A drone motor's turning end plate has open air channels in its top face. They pump only if something closes them from above.

Neighbours, measured from that face and the motor's axis:
- the plate is 95 mm across, with a central boss of 36 mm;
- eight 18 mm air holes lie at radius 29 mm, the first on the x axis, and eight channels, 8 mm wide and 2.5 mm deep, run from them to the rim;
- four M3 threads, 7.5 mm deep, at radius 40 mm, the first 22.5° from the x axis;
- at x ±30 mm two nuts, 11.6 mm over corners, pass down through the face;
- the propeller hub hangs 5.5 mm above, and its flat underside reaches at least 14 mm from each nut's axis all round.

It spins at up to 4,500 rpm in rain and spray, and comes off for cleaning. 400 are needed a year.

Nothing here needs depth, so the cover is a flat disc, laser-cut from 1 mm 5052 sheet, tumbled and black anodised. That takes no tooling, and the alloy suits spray.

It is 95 mm across, so the channels stay roofed right to the rim, where the air leaves. The middle hole is 36.6 mm and clears the boss by 0.3 mm all round; the screws, with 0.2 mm round each, place the disc. Two 13 mm holes let the nuts through with 0.7 mm at their corners; each still leaves 46 mm² open round its nut, right over an air hole, where a channel's section is only 20 mm². So some air is drawn in from above and not through the motor, and larger holes would let in more. As drawn, the disc thus fails to close two of the eight air holes. A ring of closed-cell foam must be stuck on it round each nut hole, 13 mm inside, 20 mm outside and 6 mm thick; the hub, 4.5 mm above the disc, squeezes the ring and shuts the gap. Four 3.4 mm holes take M3 button screws. Their heads end about 2.7 mm above the face, which leaves 2.8 mm under the hub.

The part in FreeCAD (millimetres):

```python
"""Fan cover."""

import math
import FreeCAD as App
import Part
from FreeCAD import Vector

CLEAR = {3: 3.4, 4: 4.3, 6: 6.4}
MOTOR_D = 95
VENTS = 8
BELL_BOSS = 36
FAN_T, FAN_SCREW_R = 1, 40
BLADE_PIVOT = 30
BLADE_NUT_HOLE = 13
BOTH = (1, -1)
QUARTERS = [App.Rotation(Vector(0, 0, 1), 90 * k) for k in range(4)]


def holes(d, points):
    return [Part.makeCylinder(d / 2, FAN_T, point) for point in points]


def turned_about_centre(points):
    """The points, and their like at each quarter turn."""
    return [turn.multVec(point) for turn in QUARTERS for point in points]


FAN_SCREWS = turned_about_centre([Vector(FAN_SCREW_R * math.cos(math.pi / VENTS), FAN_SCREW_R * math.sin(math.pi / VENTS), 0)])
BLADE_BOLTS = [Vector(side * BLADE_PIVOT, 0, 0) for side in BOTH]

cover = Part.makeCylinder(MOTOR_D / 2, FAN_T)
cover = cover.cut(Part.makeCylinder(BELL_BOSS / 2 + 0.3, FAN_T))
cover = cover.cut(holes(BLADE_NUT_HOLE, BLADE_BOLTS))
cover = cover.cut(holes(CLEAR[3], FAN_SCREWS))

result = cover
Part.show(result)
```
